- 30,000 a year, for a 1 kg window cleaning robot that is carried and set on the glass with one hand.
- This part is the stem of the carrying knob, between the robot's shell and the knob's cap.
- Datum: the shell's flat seat, on the robot's centre axis; heights are above the seat.
- Shell: a shallow recess, 52.4 mm square with round corners; fixing points every 90°, from +x, on a 43.6 mm circle, reached from inside the shell.
- Cap: a bulged square 80 mm wide, whose rim sits at 24.5 mm. A lip, 75.6 mm wide, reaches 1.6 mm down inside this part's rim. Its fixing points are at (±15.8, ±15.8) mm, at 19.5 mm, and no fastener may show.
- A fan motor, 28 mm across, stands through the seat up to 8.9 mm, and needs air round it. A thin four-core lead from the cap's button runs down beside it, at 291° (anticlockwise from +x, seen from above).
- Load: a hand presses on the cap with 100 N, 13.5 mm off the axis.
- Fingers must fit under the rim.

The hand needs an edge to pull on, and the motor needs a hollow stem. A 52 mm neck that flares to 80 mm gives both: the rim overhangs the neck by about 13 mm, which is enough for fingertips.

It is an ABS injection moulding with 2 mm walls. The inside widens upward and the outside is free from below, so the mould opens along the axis without slides.

The floor has a 36 mm hole, which leaves 4 mm round the motor, and a notch at its edge for the lead.

All screws are driven from below and stay hidden. Four bosses take the shell's screws. Four hollow towers rise to 19.5 mm for the cap's screws, whose heads bear 2 mm under the tips. The towers also carry part of the 100 N straight down to the seat, and the neck's wall takes the rest.

CAD program (build123d, mm):

```python
"""Knob body. z = 0 is the glass, 48.5 mm below the shell's seat; z points up, toward the cap."""

import math
from build123d import *

WALL = 2
RIB = 1.2
DRAFT = 1
LEAST_DRAFT = 0.6
LEAD_IN = 0.3
MEDIUM = dict(d=2.6, length=8, head=4.9, high=2.2, pilot=2.1, clear=3, boss=5.6)
KNOB_SEAT_Z, KNOB_SEAM_Z = 48.5, 73
NECK = [(KNOB_SEAT_Z, 26, 16, 300), (58, 26.6, 16.3, 300)]
FLARE = [NECK[-1], (63, 28.6, 17, 220), (66.8, 33.5, 19, 160), (69, 39.4, 21.5, 140)]
KNOB_RIM = [FLARE[-1], (KNOB_SEAM_Z, 40, 22, 140)]
KNOB_ROOM = [(KNOB_SEAT_Z + WALL, 24, 14, 300), (58.3, 24.6, 14.3, 300), (64, 26.9, 15.3, 220), (68.4, 32.3, 17.8, 160), (70.8, 37.8, 19.8, 140), (KNOB_SEAM_Z, 38, 20, 140)]
NECK_HOLE, KNOB_SCREW_R, CAP_SCREW_AT, CAP_SCREW_Z = 36, 21.8, 15.8, 68
LEAD_BEARING = 291


def four(x, y):
    return [(x, y), (-x, y), (-x, -y), (x, -y)]


def polar(r, degrees, about=(0, 0)):
    return (about[0] + r * math.cos(math.radians(degrees)), about[1] + r * math.sin(math.radians(degrees)))


def lean(height, degrees=DRAFT):
    return abs(height) * math.tan(math.radians(degrees))


KNOB_SCREWS = [polar(KNOB_SCREW_R, 90 * k) for k in range(4)]
CAP_SCREWS = four(CAP_SCREW_AT, CAP_SCREW_AT)
ON_BASE = (Align.CENTER, Align.CENTER, Align.MIN)


def pull(sketch, start, end, draft=DRAFT, mode=Mode.ADD, on=Location()):
    """Extrudes a sketch from one height to another; it narrows on its way by the draft."""
    for face in sketch.faces():
        face = face if face.normal_at().Z * (end - start) > 0 else -face
        extrude(on * Pos(0, 0, start) * face, amount=abs(end - start), taper=draft, mode=mode)


def posts(places, d, root, tip, draft=DRAFT, mode=Mode.ADD, on=Location()):
    """Round posts or pockets, d across at the tip and wider toward the root."""
    wide = d / 2 + lean(tip - root, draft)
    with Locations(*[on * Pos(x, y, min(root, tip)) for x, y in places]):
        if draft:
            Cone(*((wide, d / 2) if tip > root else (d / 2, wide)), abs(tip - root), align=ON_BASE, mode=mode)
        else:
            Cylinder(d / 2, abs(tip - root), align=ON_BASE, mode=mode)


def holes(places, d, mouth, end, lead_in=0, on=Location()):
    """Straight holes, with a chamfer at the mouth if asked."""
    posts(places, d, mouth, end, 0, Mode.SUBTRACT, on)
    if lead_in:
        posts(places, d, mouth, mouth + math.copysign(lead_in, end - mouth), 45, Mode.SUBTRACT, on)


def pilots(places, screw, mouth, floor, on=Location()):
    """Drafted holes in which a screw forms its thread."""
    posts(places, screw["pilot"] - 2 * lean(floor - mouth, LEAST_DRAFT), mouth, floor, LEAST_DRAFT, Mode.SUBTRACT, on)
    posts(places, screw["pilot"] - 0.1, mouth, mouth + math.copysign(LEAD_IN, floor - mouth), 45, Mode.SUBTRACT, on)


def screw_towers(places, screw, mouth, tip):
    """Hollow towers: the screw goes in at the mouth, and its head bears one wall short of the tip."""
    pocket = screw["head"] + 0.7
    posts(places, pocket + 2 * RIB, mouth + 1, tip, LEAST_DRAFT)
    posts(places, pocket, mouth, tip - WALL, LEAST_DRAFT, Mode.SUBTRACT)
    holes(places, screw["clear"], tip, tip - WALL)


def outline(z, half, corner, side):
    """A square with round corners and bulging sides; a circle, if all three sizes are alike."""
    if corner == side:
        centre, angle = 0, 30
    elif side:
        centre = (math.sqrt(2 * (side - corner) ** 2 - (side - half) ** 2) - (side - half)) / 2
        angle = math.degrees(math.asin(centre / (side - corner)))
    else:
        centre, angle = half - corner, 0
    x, y = polar(corner, angle, (centre, centre))
    with BuildSketch(Plane.XY.offset(z), mode=Mode.PRIVATE) as sketch:
        with BuildLine():
            for quarter in range(4):
                turned = lambda *points: [Vector(p).rotate(Axis.Z, 90 * quarter) for p in points]
                if side:
                    ThreePointArc(*turned((x, -y), (half, 0), (x, y)))
                else:
                    Line(*turned((x, -y), (x, y)))
                ThreePointArc(*turned((x, y), polar(corner, 45, (centre, centre)), (y, x)))
        make_face()
    return sketch.sketch


def blend(rows, ruled=False, mode=Mode.ADD):
    loft([outline(*row) for row in rows], ruled=ruled, mode=mode)


def circle(r, at=(0, 0)):
    with BuildSketch(mode=Mode.PRIVATE) as sketch:
        with Locations(at):
            Circle(r)
    return sketch.sketch


def slot(a, b, width):
    with BuildSketch(mode=Mode.PRIVATE) as sketch:
        with Locations(Pos((a[0] + b[0]) / 2, (a[1] + b[1]) / 2) * Rot(0, 0, math.degrees(math.atan2(b[1] - a[1], b[0] - a[0])))):
            SlotCenterToCenter(math.dist(a, b), width)
    return sketch.sketch


def neck_opening():
    """Room for the fan motor, with a notch for the button's lead."""
    return circle(NECK_HOLE / 2) + slot((0, 0), polar(NECK_HOLE / 2 + 2.5, LEAD_BEARING), 4.4)


floor = KNOB_SEAT_Z + WALL
with BuildPart() as knob:
    blend(NECK, ruled=True)
    blend(FLARE)
    blend(KNOB_RIM, ruled=True)
    # Hollow, with bosses for the shell's screws and towers for the cap's
    blend(KNOB_ROOM, ruled=True, mode=Mode.SUBTRACT)
    pull(neck_opening(), KNOB_SEAT_Z, floor, 0, Mode.SUBTRACT)
    posts(KNOB_SCREWS, MEDIUM["boss"], floor - 1, floor + 6.5)
    pilots(KNOB_SCREWS, MEDIUM, KNOB_SEAT_Z, floor + 5)
    screw_towers(CAP_SCREWS, MEDIUM, KNOB_SEAT_Z, CAP_SCREW_Z)

result = knob.part
```
